This is the crank-side plate of a small baitcasting reel's frame. It locates the spool, the gears and the worm that lays the line. Positions are in mm from the plate's centre (toward the front, up).

- Spool axis (-3, 0): a 35.8 mm rim runs 0.4 mm beyond the plate's inner face, and 0.9 mm braid must not get past it. A 7.6 mm pinion passes through here at assembly.
- Gear stud (11.28, 0), with a 3 mm tenon to rivet.
- Worm (20.46, 0): its 2.95 mm journal turns in the plate. Two shield skirts, 0.7 mm thick and 8 mm apart over their outsides, enter 1.2 mm deep, from axis level to 2.8 mm below.
- Pillar ends, 2.75 mm: (11.25, 19.49) and (-13.19, -18.84).
- M2 foot screws: (±5, -20.6).
- Cover posts, 2 mm tenons: (-19.04, 12.36) and (19.04, -12.36).
- A 52 mm round cover closes on the outer face.
- Fresh water; 50,000 a year.

The rim has to run inside the plate, so the plate needs a pit, and 50,000 a year pays for a die that makes one without milling. I use 1.5 mm C260 brass, blanked to 52 mm to match the cover, and half-shear a 36.4 mm disc outward by 0.75 mm. Half the thickness still joins it to the plate. The rim then has 0.3 mm round it and 0.35 mm to the floor, both well under the braid's 0.9 mm.

The pinion gets an 8.5 mm hole. This hole and the stud's are drilled in the pit after forming. The worm runs directly in a reamed 3 mm hole, which saves a bushing.

The shield's slots go right through. They are 1.2 mm wide, and their outer walls stand 0.025 mm off the skirts, so these walls locate the shield. Pillar holes of 2.8 mm locate the plate, while the foot's 2.2 mm holes leave its screws some room. Chrome protects the brass.

The model, in OpenSCAD:

```openscad
// Head plate.

$fn = 192;

function polar(r, angle) = [r * cos(angle), r * sin(angle)];

PLATE_D = 52;
HEAD_T = 1.5;
RECESS_D = 36.4;
RECESS = 0.75;
SPOOL_Y = 3;
PILLAR_AT = polar(22.5, 120);
REAR_AT = polar(23, -55);
POSTS_AT = [for (a = [0, 180]) polar(22.7, 33 + a)];
SCREW_HOLE = 2.2;
DOWEL_D = 2.8; // the reduced ends of the pillars locate the head plate, and those of the posts the cover
RIVET_D = 2;
FOOT_DROP = 23.6;
FOOT_RIVET_Y = 5;
FOOT_RIVET_UP = 3;
FOOT_RIVETS = [for (y = [-FOOT_RIVET_Y, FOOT_RIVET_Y]) [y, FOOT_RIVET_UP - FOOT_DROP]];
MODULE = 0.6;
SHIFT = 0.3;
PINION_TEETH = 10;
MAIN_TEETH = 37;
DRIVER_TEETH = 20;
CRANK_Y = SPOOL_Y - MODULE * ((MAIN_TEETH + PINION_TEETH) / 2 + SHIFT);
WORM_Y = CRANK_Y - MODULE * ((DRIVER_TEETH + PINION_TEETH) / 2 + SHIFT);
PLAY = 0.05;
PINION_HOLE = 8.5;
STUD_TENON = 3;
WORM_JOURNAL = 3;
SHIELD_R = 4;
SHIELD_SKIRT = 2.8;
TAB_SLOT = 1.2;
SPOOL = [SPOOL_Y, 0];
CRANK = [CRANK_Y, 0];
WORM = [WORM_Y, 0];
eps = 0.01;

// The places above are (toward the rear, up). The plate's own x points to the front, so this turns them round.
function head_side(place) = [-place[0], place[1]];

HEAD_HOLES = [
    for (group = [[[PILLAR_AT, REAR_AT], DOWEL_D], [FOOT_RIVETS, SCREW_HOLE], [POSTS_AT, RIVET_D]])
        for (p = group[0]) [head_side(p), group[1]]
];
HEAD_PIT_HOLES = [[head_side(SPOOL), PINION_HOLE], [head_side(CRANK), STUD_TENON]];

function tab_slots(worm) = [
    for (side = [-1, 1])
        [worm[0] + side * (SHIELD_R + (PLAY - TAB_SLOT) / 2), worm[1] - SHIELD_SKIRT / 2]
];

t = HEAD_T;
spool = head_side(SPOOL);
worm = head_side(WORM);
holes = concat(HEAD_HOLES, HEAD_PIT_HOLES);

module recess() {
    translate([spool[0], spool[1], -eps])
        cylinder(d = RECESS_D, h = RECESS + eps);
}

difference() {
    union() {
        cylinder(d = PLATE_D, h = t);
        translate([0, 0, t]) recess();
    }
    recess();

    translate([0, 0, -eps])
        linear_extrude(t + RECESS + 2 * eps) {
            for (hole = concat(holes, [[worm, WORM_JOURNAL]]))
                translate(hole[0]) circle(d = hole[1]);
            for (place = tab_slots(worm))
                translate(place) square([TAB_SLOT, SHIELD_SKIRT + 2 * PLAY], center = true);
        }
}
```
